A 43.5 kg battery module is carried by two folding handles of bare steel rod. Each needs a grip that spares the fingers.

- Rod: 7 mm across, straight for 89 mm between two bends. The handle is already bent when the grip goes on.
- Load: 43.5 x 9.81 / 2 = 213 N on each handle.
- The grip may turn on the rod, but must not come off.
- Folded, the rod lies flat on the module's lid. The next unit's floor then lies 9 mm above the lid, and nothing may touch it.
- Beside the folded rod, 18 mm is free on either side of its axis.
- Garage or sheltered outside wall, -10 to 55 °C.
- Four in a product, 80,000 a year.

The grip cannot slide past the rod's bends, so it has to go on from the side. It is a channel that snaps over the rod: a 7.2 mm bore with a mouth of 6.2 mm. Each lip gives 0.4 mm as the rod passes. The lips are 1.4 mm thick, with a groove behind each that leaves them free to bend. Polypropylene stands that bending.

The section is the same from end to end, so it is extruded and sawn to 88 mm, just short of the rod's straight part.

The back is 20 mm wide with rounded edges. Over 88 mm it spreads 213 N to 0.12 MPa, against 0.35 MPa on the bare rod. The bore has 0.1 mm of play all round, so the fingers turn the grip until its back lies in them.

Height is limited. The back reaches 5 mm above the rod's axis, which lies 3.5 mm above the lid. Together that is 8.5 mm, 0.5 mm under the next unit.

CAD program (CadQuery, mm):

```python
"""Handle grip. Two lips snap over the handle's rod, which is the z axis. The fingers turn it so that they lie on its broad back"""

import cadquery as cq

HANDLE_WIRE = 7
GRIP, GRIP_BACK, GRIP_WALL, GRIP_PLAY, GRIP_BARB = (20, 88, 3), 1.4, 1.8, 0.1, 0.4

(width, length, r), bore = GRIP, HANDLE_WIRE / 2 + GRIP_PLAY
back, mouth = bore + GRIP_BACK, HANDLE_WIRE / 2 - GRIP_BARB

body = (
    cq.Workplane("XY")
    .center(0, (back - mouth) / 2)
    .box(width, back + mouth, length)
    .edges("|Z and >Y")
    .fillet(r)
)

pocket_width = width / 2 - GRIP_WALL - back
pocket_x = back + pocket_width / 2
pockets = (
    cq.Workplane("XY")
    .pushPoints([(s * pocket_x, -GRIP_WALL / 2) for s in (-1, 1)])
    .box(pocket_width, 2 * back - GRIP_WALL, length)
    .edges("|Z")
    .fillet(1)
)

rod = cq.Workplane("XY").circle(bore).extrude(length / 2, both=True)
opening = (
    cq.Workplane("XY")
    .polyline([(-bore, -mouth), (bore, -mouth), (mouth, -2), (mouth, 0), (-mouth, 0), (-mouth, -2)])
    .close()
    .extrude(length / 2, both=True)
)

result = body.cut(pockets).cut(rod).cut(opening)
```
